The boiler of our vacuum pump must end up with the same oil charge every time, without a sight glass. This fitting in its floor is how the oil is filled from below and how any surplus leaves. Measure from the boiler plate's underside.

The plate is 20 thick with a 22 mm hole right through. The right oil level is 44 above the datum. Below the plate, sheet panels have 32 mm holes on the same axis, the lowest panel lying from 82 to 84 down. A DIN 910 screw plug, M16 x 1.5 with 12 of thread, closes the fitting on a copper ring, 20 outside and 1.5 thick, and must be reachable with a spanner from underneath.

Expect vacuum and silicone oil at 240 °C inside and air outside. Make it leak-tight for good. We need 200 a year.

An overflow does the measuring. The tube's mouth stands 44 above the datum, so oil pumped in through a hose runs back until it is level with the mouth.

The neck is 21.8 across and fits the plate's hole. Below it the body is 28, which makes a shoulder against the plate's underside and passes the upper panels' 32 mm holes with 2 a side. The body is 78 long and ends 4 above the lowest panel, so the plug's hexagon hangs through that panel into the open.

The lower end has 16 of M16 x 1.5 thread and a flat face wider than the copper ring. One 14.5 bore, the thread's own drill size, runs the full length. Mild steel welds vacuum-tight to the plate. It is turned from bar and nickel plated.

The part in build123d (millimetres):

```python
"""Level tube. Oil is filled through it by a hose; what stands above its mouth runs back, which leaves the right charge.
z = 0 is the tube's lower end, 78 below the boiler plate's underside."""

from build123d import *

FIT_UP = 0.1
BOILER_Z = 150
BOILER_T = 20
OIL_DEPTH = 24
FLOOR = BOILER_Z + BOILER_T
DRAIN_Z = 72
DRAIN_D = 28
DRAIN_NECK = 22
DRAIN_BORE = 14.5
DRAIN_THREAD = 16
DRAIN_TAPPED = 16
UP = (Align.CENTER, Align.CENTER, Align.MIN)
rise = OIL_DEPTH

with BuildPart() as piece:
    Cylinder(DRAIN_D / 2, BOILER_Z - DRAIN_Z, align=UP)
    Cylinder(DRAIN_NECK / 2 - FIT_UP, FLOOR + rise - DRAIN_Z, align=UP)
    Hole(DRAIN_BORE / 2)
    Hole(DRAIN_THREAD / 2, DRAIN_TAPPED)

result = piece.part
```
